- On the end of an actuator's rod, this part moves one or two push-pull wires that run beside each other.
- Datum: the centre of the rod's eye; x along the rod, z up.
- Rod end: 7.4 mm wide, its top at z 2.8, with an M2.5 screw from above.
- Wires: 1.5 mm, along x at y ±4.5, z 10.6. On each is a swaged stop, 4 mm across and 4 mm long, centred on x 1.7.
- Each wire and stop slide in a closed channel of 4.4 mm bore. The only way in is a slit along its underside, 1.3 mm wide.
- Load: 75 N, both ways, and all of it on one wire if the other meets no resistance.
- Stroke: 49 mm.
- The stops must drop in from above during assembly.
- Three per orthosis, so 300 a year.

Only something thinner than 1.3 mm can reach a stop through its slit, yet it must push 75 N. That points to sheet metal standing on edge: 0.8 mm of half-hard stainless 304, laser-cut and folded into a channel, with 0.25 mm of room on each side of a flange.

The base is screwed to the rod end through a 2.6 mm hole. The flanges stand at y ±4.5 and end 0.1 mm under the wires. A notch 4.2 mm long in each top edge takes the lower part of a stop, so the stops drop in from above and are driven both ways.

The force lies in the flange's own plane, where it is stiff. With 8.6 mm of length, the root bends with about 45 MPa. The horns beside the notch are 2.2 mm long and see about 80 MPa, well under the steel's yield of some 760.

The base would be too weak in soft sheet. A stop pushes 6 mm above it, so 75 N on one wire twists the base between flange and screw with 450 N mm. On a section of 8.6 x 0.8 mm that is 3 x 450 / (8.6 x 0.8²), about 245 MPa of shear, and annealed 304 yields in shear at some 115. So the sheet is half-hard, which yields at some 760 MPa, or 440 in shear. Both folds lie across its rolling direction, so that they don't crack at their inner radius of 0.8 mm.

With one screw the yoke could turn under a one-sided load, but a slit keeps each flange that drives a wire straight.

The part in OpenSCAD (millimetres):

```openscad
// Yoke. A channel on a rod's end. Its flanges reach up through the slits, and each takes a cable's stop in a notch.

$fn = 96;

ROD_END = [7.4, 5.6]; // wide, thick
WIRE = 1.5;
CABLE_STOP = [4, 4]; // swaged on; across, long
YOKE_X = [-2.6, 6];
YOKE_T = 0.8;
YOKE_BEND = 0.8;
YOKE_HOLE = 2.6;
YOKE_STOP_X = 1.7;
YOKE_WIRE_Y = 4.5;
YOKE_WIRE_Z = 10.6;

YOKE_TOP = YOKE_WIRE_Z - WIRE / 2 - 0.1;
YOKE_NOTCH = [CABLE_STOP[1] + 0.2, YOKE_WIRE_Z - CABLE_STOP[0] / 2 - 0.1]; // long, floor's height

eps = 0.01;

module block(x0, x1, y0, y1, z0, z1) {
    translate([x0, y0, z0])
        cube([x1 - x0, y1 - y0, z1 - z0]);
}

// A U filled to the top, with its lower corners rounded about the folds' centres
module trough(r, top) {
    y = YOKE_WIRE_Y - YOKE_T / 2 - YOKE_BEND;
    z = ROD_END[1] / 2 + YOKE_T + YOKE_BEND;
    hull() {
        for (side = [-1, 1])
            translate([side * y, z])
                circle(r);
        translate([-y - r, z])
            square([2 * (y + r), top - z]);
    }
}

// Half-hard 304 sheet, with both folds across its rolling direction
difference() {
    translate([YOKE_X[0], 0, 0])
        rotate([90, 0, 90])
            linear_extrude(YOKE_X[1] - YOKE_X[0])
                difference() {
                    trough(YOKE_BEND + YOKE_T, YOKE_TOP);
                    trough(YOKE_BEND, YOKE_TOP + eps);
                }
    block(YOKE_STOP_X - YOKE_NOTCH[0] / 2, YOKE_STOP_X + YOKE_NOTCH[0] / 2,
          -2 * YOKE_WIRE_Y, 2 * YOKE_WIRE_Y, YOKE_NOTCH[1], YOKE_TOP + eps);
    cylinder(d = YOKE_HOLE, h = YOKE_TOP);
}
```
